A drone's battery current enters through a socket in the floor and must rise through a circuit board to a bolt-down fuse above it. This part carries it up.

All heights are from the top of the socket's pole:
- The pole is copper, 14 mm in diameter, with an M8 thread in its top.
- The board lies from 2 to 5 mm and has an 18 mm hole round the axis. Keep at least 1 mm from its edge.
- The fuse's tab, with an 8.6 mm hole, lies at 17 mm, level with the terminal under its other end.
- One M8 × 30 screw from above clamps tab, this part and pole together.
- Current: 100 A in hover, 200 A if the other feed fails, 320 A for seconds.
- Humid air, vibration. 400 a year, two per drone.

The current should pass through this part and not through the steel screw, so it is a plain copper sleeve, turned to 17 mm long.

Its outside is 14 mm, the same as the pole, which leaves 2 mm to the board all round. The bore is 8.4 mm, so the M8 screw passes freely. That leaves 99 mm² of copper, or 3.2 A/mm² at 320 A. The resistance is about 3 µΩ, so the peak makes 0.3 W. Brass would make more than three times as much for no gain in such a small piece.

The outer edges have 0.5 mm chamfers, which leaves a flat face of 77 mm² at each end. Tin plating, 8 µm thick, keeps those faces from oxidising.

CAD program (build123d, mm):

```python
"""Fuse post. Stands on a plus pole, and reaches through the board to the fuse."""

from build123d import *

LEAD_IN = 0.5
BOARD_T = 3
POLE_D = 14
TERMINAL = (16, 12, 12, 8)
RETURN_BUSH = (16, 2, 12, 8.4)
LOW = (Align.CENTER, Align.CENTER, Align.MIN)
FUSE_POST_L = RETURN_BUSH[1] + BOARD_T + TERMINAL[1]

with BuildPart() as post:
    Cylinder(POLE_D / 2, FUSE_POST_L, align=LOW)
    chamfer(post.edges().filter_by(GeomType.CIRCLE), LEAD_IN)
    Cylinder(RETURN_BUSH[3] / 2, FUSE_POST_L, align=LOW, mode=Mode.SUBTRACT)

result = post.part
```
